Button cells can kill a child who swallows them. This piece shuts their bay in the back of a baby's toy, and an adult opens it with a screwdriver.

Datum: the middle of the recess, on the toy's outer face; depths are inward.

- Recess: 45.5 × 22.5 at its floor, 1.6 deep.
- At x −22.75 a slot 7.6 wide runs 3.5 further under the back's 1.6 mm wall, from depth 1.6 to 4.6.
- At x +17.8 a well Ø8.4 goes down to depth 3.5. Below it a boss takes the screw's thread from depth 9.0.
- Screw: head Ø4.8 × 2.0, then a waist Ø1.8 × 7, then 5 mm of Ø2.5 thread. It must not get lost when the bay is open.
- The cells' tops lie 0.25 below the recess floor.
- Flush outside, with nothing for fingernails to lift.
- 60,000 a year.

One screw is enough if the other end is hooked, and one screw is quicker for a parent. The door is a 45 × 22 × 1.6 mm plate in ABS. It fills the recess with 0.25 mm of play all round and leaves the cells their space.

At the left a hook 7 mm wide reaches 1.75 mm under the back's wall, with 0.2 mm of play. The door goes in tilted and swings down. The mould steps down to form the hook, so it needs no side action.

At the right the plate dips into the well as a Ø8 boss, and the screw's head sinks 0.2 mm below the face. Under the head is a 1.3 mm web with a 2 mm hole. The thread is wound through it once; after that the waist turns freely and the thread can't slip back. The screw can rise 5.7 mm in the web, more than the 5.2 it needs to leave the boss.

CAD program (CadQuery, mm):

```python
"""Cell door. The origin lies 27 mm under the brief's datum and z points out of the toy, so the outer face is at z = 27."""

from math import radians, tan
import cadquery as cq

WALL = 1.6
SCREW_HEAD_D = 4.8
SCREW_HEAD_H = 2.0
PILOT_D = 2
TORSO_DEPTH = 27
DOOR_W = 45
DOOR_H = 22
DOOR_T = 1.6
HOOK_W = 7
HOOK_L = 2
HOOK_T = 1.2
DOOR_SCREW_X, DOOR_WELL_D, DOOR_WELL_Z = 17.8, 8, 23.5
DOOR_Z = TORSO_DEPTH - DOOR_T
DOOR_SCREW_Z = TORSO_DEPTH - SCREW_HEAD_H - 0.2


def post(d, tip, root, at, angle):
    """A round boss or core pin of diameter d at z = tip, which widens toward z = root."""
    length = root - tip
    return cq.Solid.makeCone(d / 2, d / 2 + length * tan(radians(angle)), length, cq.Vector(*at, tip))


edge, hook_top = -DOOR_W / 2, TORSO_DEPTH - WALL - 0.2
hook_z = hook_top - HOOK_T

result = (
    cq.Workplane("XY", origin=(0, 0, DOOR_Z))
    .placeSketch(cq.Sketch().rect(DOOR_W, DOOR_H).vertices().fillet(2))
    .extrude(DOOR_T, taper=2)
    .union(cq.Workplane(obj=post(DOOR_WELL_D, DOOR_WELL_Z, DOOR_Z, (DOOR_SCREW_X, 0), 2)))
    .union(
        cq.Workplane("XY", origin=(edge, 0, hook_z))
        .box(2, HOOK_W, DOOR_Z - hook_z, centered=(False, True, False))
    )
    .union(
        cq.Workplane("XY", origin=(edge - HOOK_L, 0, hook_z))
        .box(HOOK_L + 1, HOOK_W, HOOK_T, centered=(False, True, False))
    )
    .faces("<X").edges(">Z").chamfer(0.5)
    .cut(cq.Workplane(obj=post(SCREW_HEAD_D + 0.5, DOOR_SCREW_Z, TORSO_DEPTH, (DOOR_SCREW_X, 0), 2)))
    .cut(
        cq.Workplane("XY", origin=(DOOR_SCREW_X, 0, DOOR_WELL_Z))
        .circle(PILOT_D / 2)
        .extrude(TORSO_DEPTH - DOOR_WELL_Z)
    )  # the screw's thread winds through once, and its waist stays here
)
```
